A seal is needed between a robot's upper arm and each of its two long side covers.
- Outline of arm and cover: round ends of 80 and 70 mm radius, 450 mm apart, joined by a convex arc of 950 mm radius behind and a concave arc of 800 mm radius in front.
- The arm's rim is flat and 5 mm wide, measured inward from that outline.
- The cover seats metal to metal within the outer 1.8 mm of the rim. Behind that lip it has a recess 1.3 mm deep, 6 mm wide at the screw bosses and open inward between them.
- Six M4 screws, all further inboard than the recess, hold the cover. They stand up to 225 mm apart.
- Air inside is at 50 to 500 Pa. Outside are paint mist, ketones and esters.
- The cover comes off for service.
- 400 a year.

With screws up to 225 mm apart, a hard gasket would push the thin cover up between them. Closed-cell EPDM foam seals at low pressure and withstands ketones and esters.

It is 2 mm thick and the recess leaves 1.3 mm, so it is squeezed by 35%. The metal lip sets that squeeze, however hard the screws are tightened.

The strip is 3 mm wide. Its outer edge lies 2 mm inside the outline, 0.2 mm clear of the lip, and its inner edge ends with the arm's rim at 5 mm. The rest of the recess gives the foam room to spread.

The screws lie further in, so the strip needs no holes. But the cover's six screw holes then open inside the loop, and the strip does not seal them: by itself it would let air leak out under the screw heads, and solvent creep in when the air is off. So each screw gets a full ring of anaerobic sealant under its head every time the cover is fitted, once the old sealant is cleaned off. It is a removable grade, so the screws still come out with a hand key. The strip is cut from flat sheet as one closed loop, without a joint that could leak. The same piece turned over fits the opposite cover.

CAD program (FreeCAD, mm):

```python
"""Arm gasket."""

import math
import FreeCAD as App
import Part
from FreeCAD import Vector

UPPER = 450  # J2 to J3
FOAM = 2
REBATE_AT = 1.8
SHOULDER_R, ELBOW_R, BACK_R, FRONT_R = 80, 70, 950, 800
ARM_WALL = 5
Z = Vector(0, 0, 1)


def arc_centre(r0, r1):
    """The point in front of the arm that lies r0 from J2 and r1 from J3."""
    v = (r0**2 - r1**2 + UPPER**2) / (2 * UPPER)
    return Vector(-math.sqrt(r0**2 - v**2), v, 0)


BACK_C, FRONT_C = arc_centre(BACK_R - SHOULDER_R, BACK_R - ELBOW_R), arc_centre(FRONT_R + SHOULDER_R, FRONT_R + ELBOW_R)


def arm_outline(inset=0):
    j2, j3 = Vector(0, 0, 0), Vector(0, UPPER, 0)
    low, high = SHOULDER_R - inset, ELBOW_R - inset
    ends = [j2 + (j2 - BACK_C).normalize() * low, j3 + (j3 - BACK_C).normalize() * high, j3 + (FRONT_C - j3).normalize() * high, j2 + (FRONT_C - j2).normalize() * low]
    arcs = [
        Part.Arc(ends[0], BACK_C + Vector(BACK_R - inset, 0, 0), ends[1]),
        Part.Arc(ends[1], Vector(0, UPPER + high, 0), ends[2]),
        Part.Arc(ends[2], FRONT_C + Vector(FRONT_R + inset, 0, 0), ends[3]),
        Part.Arc(ends[3], Vector(0, -low, 0), ends[0]),
    ]
    return Part.Face(Part.Wire([arc.toShape() for arc in arcs]))


# seals an arm cover, and is soft enough to do so between its screws
# the screw holes open inside this loop, and are sealed under the screw heads with anaerobic sealant
gasket = arm_outline(REBATE_AT + 0.2).extrude(Z * FOAM)
gasket = gasket.cut(arm_outline(ARM_WALL).extrude(Z * FOAM))

result = gasket
Part.show(result)
```
